A scanner's rotor carries a magnetic tape, and a read head beside it measures the angle. The head needs a stand on the fixed frame.

- The head is 36 mm long along the tangent, 49.4 deep toward the axis and 13 thick, with two 4.5 mm holes for M4 screws 20 apart, 8 mm from its outer side. Its back must be 30 mm in front of the frame's face to look at the tape.
- The frame has M4 threads on the same 20 mm pitch, 295.5 mm from the rotor's axis, along the tangent.
- The main bearing's fixed ring reaches out to a radius of 285 mm and stands 27 mm out from the frame's face.
- The gap between head and tape is 0.6 mm, so the stand must neither lean nor shift.
- The rotor makes one turn a second close by. There is no other load.

Quantity: 30 a year.

With a reading gap of 0.6 mm, what matters is two parallel faces at the right distance. A solid block gives that with the fewest joints: 16 × 36 mm and 30 mm high, milled from 6061 in the vise, then turned over and faced to height.

It is as long as the head, so the head is backed over its full length. Of the head's depth, the outer 16 mm rest on the block; the other 33.4 mm reach inward to the tape, 3 mm in front of the bearing's ring, and carry only their own weight. At 16 mm wide its inner side lies at a radius of 287.5 mm, 2.5 mm clear of the bearing's ring.

Two 4.5 mm holes run right through. The same pair of long M4 screws then clamps head and block to the frame, and the block needs no threads of its own. The play in the head's own holes, 0.25 mm either way, lets the fitter set the gap with a feeler before tightening. The corners have a 3 mm radius.

CAD program (build123d, mm):

```python
"""Reader block."""

from build123d import *

READER_HOLES = [(0, -10), (0, 10)]
READER_RISE = 30
CLEAR = {3: 3.4, 4: 4.5, 5: 5.5, 6: 6.6, 8: 9, 10: 11}
HIGH = (Align.CENTER, Align.CENTER, Align.MAX)
FLIP = Rot(180, 0, 0)


def spots(points, z=0, frames=(Pos(),), flip=False):
    return [frame * Pos(x, y, z) * (FLIP if flip else Pos()) for frame in frames for x, y in points]


def bore(d, depth):
    Cylinder(d / 2, depth, align=HIGH, mode=Mode.SUBTRACT)


with BuildPart() as block:
    with BuildSketch():
        RectangleRounded(16, 36, 3)
    extrude(amount=READER_RISE)
    with Locations(*spots(READER_HOLES, READER_RISE)):
        bore(CLEAR[4], READER_RISE)

result = block.part
```
